The thumb works a pipette's plunger through this button, for hours a day and with up to 22 N. It needs a comfortable head and must stay on the plunger rod for good.

Take the top rim of the volume wheel as zero, on the common axis.

- **Plunger rod:** stainless, 3 mm across, its end chamfered to 2.5 mm. Where the button sits it is knurled, to 3.05 to 3.1 mm over the crests. At the 20 µL setting it ends at +3.5 mm. It travels 12.5 mm down from there; at lower settings it starts up to 9 mm lower.
- **Volume wheel:** 15 mm across at the rim. Its bore is 10 mm there and narrows to 9.7 mm at a floor 15.5 mm down. The button runs in this bore without rubbing and covers it at every position. The head stays clear of the rim.
- **Colour cap:** a disc 1.7 mm thick in the head's top. Its bead is 12 mm across, 0.5 to 0.8 mm above its underside; above that it is 11.3 mm across.

Steam at 121 °C for 20 minutes, 70% ethanol; 50,000 a year.

PP suits a part that is touched all day, wiped with ethanol and steamed. It also gives enough to be pressed on a rod and to come off a moulding core with an undercut.

- **Head:** 15.2 mm across and 3.2 mm thick, with its upper edge rounded 1.8 mm for the thumb.
- **Stem:** 18.5 mm long below the head. At rest it reaches 2.5 mm into the wheel, so the bore stays covered. Fully pressed, it stops 0.5 mm above the bore's floor, with 3.5 mm left between head and wheel. It tapers from 9.6 to 9.2 mm and so runs free.
- **Rod socket:** 2.92 mm across for a press fit, 6 mm deep. It is 0.13 to 0.18 mm tight over the knurl's crests. Steam relaxes PP, and on a smooth rod the button would work loose; here the PP creeps in between the crests and keeps its hold. The rod's end bears on its floor, so the thumb does not load the press fit: 22 N on π/4 × 2.5² = 4.9 mm² is 4.5 MPa.
- **Core:** a 6.8 mm bore from above leaves an even 1.4 mm wall.
- **Cap recess:** a 12 mm groove behind an 11.4 mm mouth. Stripping the core stretches the mouth by 0.6/11.4 = 5%, which PP survives.

CAD program (FreeCAD, mm):

```python
"""Button. z = 0 is the stem's lower end, 2.5 mm below the volume wheel's rim at rest at 20 µL; z points up."""

import math

import FreeCAD as App
import Part
from FreeCAD import Vector

DRAFT = 0.6
TIGHT = 0.08
WALL = 1.4
BUTTON_H, BUTTON_D, BUTTON_T, STEM_D, STEM_H = 133, 15.2, 3.2, 9.6, 111.3
CAP_D = 11.4
CAP_T = 1.7
BEAD_D = 12
STEM_BORE = 6.8
ROD_SOCKET = 6
ROD_D = 3


def turn(*points):
    """Revolves an outline of (diameter, height) about z."""
    outline = [Vector(d / 2, 0, h) for d, h in points]
    face = Part.Face(Part.makePolygon(outline + outline[:1]))
    return face.revolve(Vector(0, 0, 0), Vector(0, 0, 1), 360)


def post(d, start, end, taper=DRAFT):
    """Round boss or hole, d across at the start and narrowing toward the end."""
    height = abs(end - start)
    base, direction = Vector(0, 0, start), Vector(0, 0, end - start)
    if taper == 0:
        return Part.makeCylinder(d / 2, height, base, direction)
    end_radius = d / 2 - height * math.tan(math.radians(taper))
    return Part.makeCone(d / 2, end_radius, height, base, direction)


def edges_at(shape, z):
    """Edges centred at height z."""
    return [e for e in shape.Edges if abs(e.CenterOfMass.z - z) < 1e-3]


length, under = BUTTON_H - STEM_H, BUTTON_H - STEM_H - BUTTON_T
button = post(BUTTON_D, under, length, taper=0)
button = button.makeFillet(1.8, edges_at(button, length))
button = button.makeFillet(0.8, edges_at(button, under))
button = button.fuse(post(STEM_D, under, 0)).removeSplitter()
button = button.cut(turn((0, length), (CAP_D, length), (CAP_D, length - 0.6), (BEAD_D, length - 0.9), (BEAD_D, length - CAP_T), (0, length - CAP_T)))
button = button.cut(post(STEM_BORE, length - CAP_T, ROD_SOCKET + WALL))
button = button.cut(post(ROD_D - TIGHT, 0, ROD_SOCKET, taper=0))

result = button.removeSplitter()
Part.show(result)
```
